Background: a two-phase stepper motor has a 33 mm long stator built up from flat sheets. This is the repeated sheet. Sizes in mm from the shaft axis.

- Rotor: 34.88 across, 50 teeth of 0.92 width; the stator bore is honed to 35
- Eight poles, one coil each; a step is a quarter of a rotor tooth
- Coils: 2.6 thick and 3.2 wide on each side of a pole, over 1.15 of insulation; the winding needle needs a 1.6 opening from the bore
- Four M3 screws at (15.5, 25.1) and each quarter turn; the finished stack must fit either face forward
- End covers: 56.4 square, corners cut back to 18.9 from both centre lines; the stack may not stand out beyond them
- Flux alternates at up to 2,000 Hz
- Sheets must hold together as a stack before winding
- 3.25 million a year

Alternating flux at 2,000 Hz calls for thin silicon steel, and millions of sheets call for a progressive die: 0.5 mm M400-50A. A bore punched at the honed 35 mm would leave the hone nothing to cut. The die punches it at 34.95 mm, for 0.025 mm of stock a side.

Each pole carries six teeth, 0.92 mm wide and 1 mm deep once honed, at the rotor's 7.2° pitch. Poles 45° apart are 6.25 pitches apart, which gives the quarter-tooth step. The mouth between two poles is 1.8 mm.

Six tooth tips add up to 5.5 mm, so a 6.8 mm neck does not choke them. Each half of the neck's flux returns through a yoke of 3.55 mm at its thinnest.

Eight 3.4 mm holes, four of them mirrored, let the stack go in either way round. The outline lies 0.15 mm inside the covers' nominal outline. Four half-sheared dimples, 2 mm across on the diagonals, press into the next sheet with 0.02 mm of grip.

The model, in CadQuery:

```python
"""Stator lamination."""

import math
import cadquery as cq

FRAME = 56.4
NOTCH = 18.9  # axis to the walls of the corner notches, which take an M5 cap head (ISO 4762) or nut (ISO 4032)
NOTCH_R = 4.6
LOBE_R = 2.5
SEAM = 0.15  # the stack lies so far inside the outline of the bells
TIE_AT = (15.5, 25.1)  # one of four tie screws, which stand as a pinwheel
TIE_HOLE = 3.4
SHEET = 0.5
BORE = 35  # once the stack is honed
HONE_STOCK = 0.025  # a side: the die punches the bore so much smaller
POLES = 8
POLE_TEETH = 6
ROTOR_TEETH = 50
TOOTH_W = 0.92
TOOTH_DEPTH = 1
NECK = 6.8
SHOE_TIP = 19.3  # radius behind the tips of a pole shoe
SHOE_BACK = 19.4  # axis to where the neck begins
SLOT_BOTTOM = 24.5
SLOT_R = 0.5
SLOT_CORNER_R = 2
DIMPLE_D = 2  # half-sheared interlocks
DIMPLE_H = 0.25
DIMPLE_GRIP = 0.02  # each peg is so much larger than the pit that it is pressed into
STATOR_DIMPLE_AT = 26.2  # on the diagonals
DIMPLES = 4
TOOTH_ANGLE = 360 / ROTOR_TEETH
POLE_ANGLE = 360 / POLES


def polar(radius, angle):
    return radius * math.cos(math.radians(angle)), radius * math.sin(math.radians(angle))


def slope(angle):
    return math.tan(math.radians(angle))


def axis_distance(edge):
    return math.hypot(edge.Center().x, edge.Center().y)


def body(inset=0):
    """The square with notched corners that the stack and both bells share."""
    across, lobes = FRAME - 2 * inset, 2 * (NOTCH - inset)
    return (
        cq.Workplane("XY")
        .rect(across, lobes)
        .extrude(SHEET)
        .union(cq.Workplane("XY").rect(lobes, across).extrude(SHEET))
        .edges("|Z").sort(axis_distance)[4:]  # the eight lobe corners
        .fillet(LOBE_R - inset)
        .edges("|Z").sort(axis_distance)[:4]  # the four notch corners
        .fillet(NOTCH_R + inset)
    )


def tie_places(hand=1):
    """The four tie screws, seen from the front (1) or from the back (-1)."""
    x, y = TIE_AT[0], hand * TIE_AT[1]
    return [(x, y), (-y, x), (-x, -y), (y, -x)]


def tooth_grooves():
    """The round-bottomed gaps between the teeth of the pole on +x."""
    width = BORE / 2 * math.radians(TOOTH_ANGLE) - TOOTH_W
    first = -TOOTH_ANGLE * (POLE_TEETH - 2) / 2
    return (
        cq.Workplane("XY")
        .polarArray(BORE / 2, first, TOOTH_ANGLE, POLE_TEETH - 1, fill=False)
        .slot2D(2 * TOOTH_DEPTH, width)
        .extrude(SHEET)
    )


SHOE_ANGLE = TOOTH_ANGLE * (POLE_TEETH - 1) / 2 + math.degrees(TOOTH_W / BORE)  # half a pole shoe


def winding_slot():
    """One winding slot, open to the bore."""
    # Corners beside the first pole, then their mirror images beside the second
    side = [
        polar(BORE / 2 - TOOTH_DEPTH, SHOE_ANGLE),
        polar(SHOE_TIP, SHOE_ANGLE),
        (SHOE_BACK, NECK / 2),
        (SLOT_BOTTOM, NECK / 2),
    ]
    c, s = polar(1, POLE_ANGLE)
    mirrored = [(x * c + y * s, x * s - y * c) for x, y in reversed(side)]
    middle = (SLOT_BOTTOM, SLOT_BOTTOM * slope(POLE_ANGLE / 2))
    return (
        cq.Workplane("XY")
        .polyline([*side, middle, *mirrored])
        .close()
        .extrude(SHEET)
        .edges("|Z").sort(axis_distance)[2:8]  # all but the two at the mouth and the outermost
        .fillet(SLOT_R)
        .edges("|Z").sort(axis_distance)[-1]
        .fillet(SLOT_CORNER_R)
    )


def stator_holes():
    """Eight screw holes, so that the stack fits any way round."""
    return tie_places() + tie_places(-1)


def stator_dimples():
    return [polar(STATOR_DIMPLE_AT, 360 * (k + 0.5) / DIMPLES) for k in range(DIMPLES)]


dimples = stator_dimples()
slot = winding_slot()
grooves = tooth_grooves()

sheet = body(SEAM).cut(cq.Workplane("XY").circle(BORE / 2 - HONE_STOCK).extrude(SHEET))
for pole in range(POLES):
    turn = POLE_ANGLE * pole
    sheet = sheet.cut(slot.rotate((0, 0, 0), (0, 0, 1), turn))
    sheet = sheet.cut(grooves.rotate((0, 0, 0), (0, 0, 1), turn))

pegs = (
    cq.Workplane("XY", origin=(0, 0, SHEET))
    .pushPoints(dimples)
    .circle((DIMPLE_D + DIMPLE_GRIP) / 2)
    .extrude(DIMPLE_H)
)

result = (
    sheet
    .pushPoints(stator_holes())
    .circle(TIE_HOLE / 2)
    .cutThruAll()
    .pushPoints(dimples)
    .circle(DIMPLE_D / 2)
    .cutBlind(DIMPLE_H)
    .union(pegs)
)
```
